We need the end tank of a brazed aluminium radiator, 5,000 a year. It caps a header plate of 70 x 84 mm with 2 mm corners. Take the header's outer face as datum.

- Ten rows of tubes, 2 mm thick with round ends, stand 2 mm proud of it and fill 61 x 67.25 mm about its middle. One hose feeds the upper five and the lower five deliver to the other, so the two streams must stay apart. Between them, 5.25 mm at mid-height is free of tubes.
- Four pegs, 2.5 mm in diameter and 0.7 high, stand at 59.5 x 73.5 mm centres and should locate the tank.
- Two hose barbs sit in one 84 mm high side, 22.5 mm above and below the middle. Each has a 7.9 mm spigot, 3 mm long, and an 11 mm flange.

The chassis wall is 19 mm from the datum. Coolant reaches 60 °C; test pressure is 2.25 bar.

Two closed rooms, a flat brazing rim and a modest number point to milling from solid. I take 6063 bar, which brazes well, and need no casting tool.

The rim and partition are 3 mm wide. The partition falls in the 5.25 mm gap and clears the tubes by 1.1 on each side, and by 0.4 at the rounded corners where it meets the rim. Each room is 64 x 37.5 and 12 mm deep. Its 4.5 mm corners suit a cutter, and the outer ones fit round the pegs.

The end wall is 2.5 mm, which makes the tank 14.5 long. Taken as a clamped strip it sees 0.225 x 37.5² / (2 x 2.5²) = 25 MPa at test, low even for 6063 softened by brazing.

The barbs' 8 mm holes lie 6.7 mm from the rim. There they open into the room beyond the tube ends, and the 11 mm flanges seat on the flat, just short of the 2 mm rounding at the closed end.

CAD program (FreeCAD, mm):

```python
"""Hose tank. Its rim lies on the datum at z = 0, its height runs along y, and the barbs enter at -x."""

import FreeCAD as App
import Part
from FreeCAD import Vector

DEPTH, HEIGHT, EDGE_R = 70, 84, 2
MID = HEIGHT / 2
WALL, ROOM_R = 3, 4.5  # width of rim and partition, and the rooms' inside corners
TANK_L = 14.5
TANK_ROOM = 12
ROOM_W, ROOM_H = DEPTH - 2 * WALL, MID - 1.5 * WALL
ROOM_Z = (ROOM_H + WALL) / 2
BARB_Z = 22.5
PORT_X = 6.7
BARB_SOCKET = 8
ports = (BARB_Z, -BARB_Z)


def rounded_block(width, height, length, radius, y=0):
    block = Part.makeBox(width, height, length, Vector(-width / 2, y - height / 2, 0))
    return block.makeFillet(radius, [e for e in block.Edges if e.BoundBox.ZLength > 1])


shell = rounded_block(DEPTH, HEIGHT, TANK_L, EDGE_R)
shell = shell.makeFillet(
    EDGE_R - 0.01, [e for e in shell.Edges if e.BoundBox.ZMin > TANK_L - 0.1]
)

rooms = [rounded_block(ROOM_W, ROOM_H, TANK_ROOM, ROOM_R, y) for y in (ROOM_Z, -ROOM_Z)]

sockets = [
    Part.makeCylinder(BARB_SOCKET / 2, WALL + 1, Vector(-DEPTH / 2, y, PORT_X), Vector(1, 0, 0))
    for y in ports
]

result = shell.cut(rooms).cut(sockets)
Part.show(result)
```
